Please design the foot for our desk converter. Two feet, left and right, carry the whole unit on the desk, and we need 40,000 a year.

Measure from the middle plane of the lift. Two cross rails, 25 mm high and 10 mm thick, meet the foot's inner face with their near faces 133 mm in front of and behind that plane. On the right foot, two pivot brackets 17 mm high also sit there, 80.5 mm either side. A rubber pad, 25 mm long, 14 mm wide and 5 mm thick, is glued under each end of the foot, flush with the tube's end.

The empty unit weighs 108 N, acting 77 mm in front of the plane. Hands press with 50 N on an edge 481 mm in front, and this must not tip it. Loaded, each front end carries about 115 N. When folded, the keyboard board blocks the foot's line from 340 mm forward. The ends will be seen and touched. Indoor use.

Tipping sets the length. At 416 mm, placed to reach 261 mm in front of the middle plane, the foot lets the empty unit resist 108 × (261 − 77) / (481 − 261) = 90 N on the keyboard's edge, against the 50 N asked. It also stops well short of the keyboard board.

Strength hardly matters. With 115 N at a pad about 110 mm from the front rail, the bending is 12.7 Nm, or about 14 MPa in a 15 x 30 mm tube with a 1.5 mm wall. S235 is ample and welds easily. The 30 mm side is there to give the 25 mm rails and the pivot brackets a face to be welded to.

The foot is stock rectangular tube, sawn square, with no holes. Its open ends take bought plugs, which cover the cut edges. It is powder coated after welding.

The model, in CadQuery:

```python
"""Foot, lying along x. The origin is its centre, 53 mm in front of the lift's middle plane."""

import cadquery as cq

BASE_D = 420
FOOT_W, FOOT_H = 15, 30
WALL, TUBE_R = 1.5, 2  # wall and outer corner radius of the tube
PLUG_HEAD = 2
FOOT_L = BASE_D - 2 * PLUG_HEAD
width = FOOT_W
height = FOOT_H
length = FOOT_L

bore = (
    cq.Workplane("XY")
    .box(length, width - 2 * WALL, height - 2 * WALL)
    .edges("|X")
    .fillet(TUBE_R - WALL)
)

result = (
    cq.Workplane("XY")
    .box(length, width, height)
    .edges("|X")
    .fillet(TUBE_R)
    .cut(bore)
)
```
